Between the two 0.8 mm skins of a drone's tail fin, a rib must keep the symmetric section in shape and tie the skins to the spar at a station where the chord is 147 mm and the outside half thickness 9.6 mm, at 30% of the chord. Measured from the leading edge, an 8 mm spar tube passes at 88 mm, swept back 11°, and the front face of the rear web stands at 101 mm; the skins' glue joint needs the first few millimetres of the nose. The fin carries 40 N over a length of about 310 mm, and two fins on each of 120 aircraft make 240 ribs a year.

With only 40 N on the fin, this rib mainly holds shape, so it is 3 mm plywood, laser-cut. That is wide enough to glue the skins to its edge.

The outline lies 0.9 mm inside the fin's surface: 0.8 for the skin and 0.1 for glue. The nose is cut off square 4 mm behind the leading edge, to clear the bead of glue there, and the tail stops just ahead of the web.

The spar's hole is 9.2 mm long and 8.2 mm high. A swept 8 mm tube needs 8.7 mm of length in a 3 mm plate, so a round hole of 8.2 mm would bind. About 2.2 mm of wood remains above and below it. Further forward, a 30 mm long window saves weight and leaves a rim of about 4 mm.

CAD program (CadQuery, mm):

```python
"""Lower fin rib, drawn flat with its thickness along z. x runs aft from a point midway between the drone's lift rotors, so the fin's leading edge lies at x = 1181.8; y = 0 is the middle of the section."""

import math
import cadquery as cq

SKIN = 0.8
BOND = 0.1
PLY = 3
NOSE_BEAD = 4  # room for the glue in a leading edge
EDGE = 0.8  # half the trailing edge
FIN_NOSE, FIN_END, FIN_HINGE = (1141, 0.285), (1310, 0.128), (1259, 0.196)  # x at the boom, and sweep
FIN_RIBS = (140, 240)
HEIGHT, CREST, STRAIGHT = 0.06, 0.3, 0.62


def at(line, y):
    return line[0] + line[1] * y


def arch(f, chord, height, crest, straight):
    """Height of a convex surface at the fraction f of the chord: round nose, crest, and a straight run to the trailing edge."""
    if f < crest:
        s = math.sqrt(f / crest)
        return (height * chord + EDGE) * (1.15 * s + 0.7 * s ** 2 - 0.85 * s ** 3)
    fall = lambda g: (min(g, straight) - crest) ** 2 + 2 * (straight - crest) * max(g - straight, 0)
    return height * chord * (1 - fall(f) / fall(1)) + EDGE


def profile(chord, wall):
    """The room inside the section's wall: the points of its nose curve, their parameters, and the corners of its tail."""

    def curve(s):
        side = 1 if s > 0 else -1
        return chord * s * s, side * arch(s * s, chord, HEIGHT, CREST, STRAIGHT)

    def point(s):
        (x, y), (x0, y0), (x1, y1) = curve(s), curve(s - 1e-4), curve(s + 1e-4)
        length = math.hypot(x1 - x0, y1 - y0)
        return x + wall * (y1 - y0) / length, y - wall * (x1 - x0) / length

    high = math.sqrt(STRAIGHT)
    steps = [-high * k / 9 for k in range(9, 0, -1)] + [high * k / 14 for k in range(15)]
    last = math.sqrt(1 - (1 + (wall - 0.7) * 10) / chord)
    return [point(s) for s in steps], steps, [point(last), point(-last)]


y = FIN_RIBS[0]
far = y + PLY
nose = at(FIN_NOSE, far)
stop = at(FIN_HINGE, y) - PLY - 1.1

# the section, cut off behind the leading edge and before the hinge
points, steps, tail = profile(at(FIN_END, y) - nose, SKIN + BOND)
section = (
    cq.Workplane("XY", origin=(nose, 0, 0))
    .spline(points, parameters=steps)
    .lineTo(*tail[0])
    .lineTo(*tail[1])
    .close()
    .extrude(PLY)
)
room = (
    cq.Workplane("XY")
    .box(stop - nose - NOSE_BEAD, 100, PLY, centered=(False, True, False))
    .translate((nose + NOSE_BEAD, 0, 0))
)

# bay opened for lightness and cables
x0 = round(at(FIN_NOSE, y)) + 26
x1 = round(at(FIN_NOSE, y)) + 56
chord = at(FIN_END, far) - nose
h0, h1 = (arch((x - nose) / chord, chord, HEIGHT, CREST, STRAIGHT) - 5 for x in (x0, x1))
bay = (
    cq.Workplane("XY")
    .polyline([(x0, -h0), (x1, -h1), (x1, h1), (x0, h0)])
    .close()
    .extrude(PLY)
    .edges("|Z")
    .fillet(3)
)

# opening for the spar
x = at(FIN_HINGE, y + PLY / 2) - 17
spar = cq.Workplane("XY", origin=(x, 0, 0)).rect(2 * 4.6, 2 * 4.1).extrude(PLY).edges("|Z").fillet(4)

result = section.intersect(room).cut(bay).cut(spar)
```
